The rear lamp of a yard robot shines through a slot in a painted ABS panel. A cover is needed that closes the slot, colours the light and reads from behind as one wide bar.

- The panel is flat there and slopes at 43° to the horizontal. The flat is 250 mm wide at its lower edge and widens to 263 mm at 21 mm up the slope; there the panel's trimmed corners begin to cut it back, to 257 mm at 22 mm. Beyond its ends the panel bends away or stops.
- The slot is 200 mm long. Measured up the slope from the flat's lower edge, it opens from 6 to 18 mm.
- The deck's edge overhangs the flat from 28 mm up.
- A potted LED strip, 212 mm long, sits behind the slot.
- Rain and hose water must not enter round the cover. No screws may show.
- Sun and frost all year; no load but a cleaning cloth.
- 200 a year, with no money for a mould.

A flat panel asks for nothing more than a flat lens, so this is 2 mm orange-red acrylic, laser-cut. Acrylic stands sunlight well, the laser leaves a clean edge, and no tool is needed.

It is bonded to the outside of the panel, which hides the joint and seals the slot without screws. The outline runs from 1 to 22 mm up the slope. That leaves about 5 mm of bonding land below the slot and 4 mm above it, and stops short of the deck at 28 mm.

The lens is 232 mm wide along the bottom and splays to 252 mm along the top, so it is wider than the slot by at least 16 mm at each end. The corners are rounded by 3 mm below and 2 mm above. A glue line of 0.12 mm is allowed underneath.

The flat limits the splay. With a top 276 mm wide, the corners would miss it: even rounded, they would reach 135 mm from the middle, about 4 mm past its ends, and stand up to 1.4 mm clear of the panel, where a cloth can catch them and ice can get under. At 252 mm they reach 125 mm and are bonded all over, more than 5 mm short of the flat's ends.

CAD program (FreeCAD, mm):

```python
"""Tail lens."""

import FreeCAD as App
import Part
from FreeCAD import Vector

GLUE_GAP = 0.12
THICKNESS = 2
TAIL_LENS = [(116, 1, 3), (126, 22, 2)]  # corners (x, y, radius) of the +x half

# The whole outline from the half
corners = TAIL_LENS + [(-x, y, radius) for x, y, radius in reversed(TAIL_LENS)]
points = [Vector(x, y, GLUE_GAP) for x, y, radius in corners]
outline = Part.makePolygon(points + points[:1])
lens = Part.Face(outline).extrude(Vector(0, 0, THICKNESS))

# Round the upright edges, a left and right pair at a time
for x, y, radius in TAIL_LENS:
    edges = [e for e in lens.Edges
             if abs(abs(e.CenterOfMass.x) - x) < 1e-3 and abs(e.CenterOfMass.y - y) < 1e-3]
    lens = lens.makeFillet(radius, edges)

result = lens
Part.show(result)
```
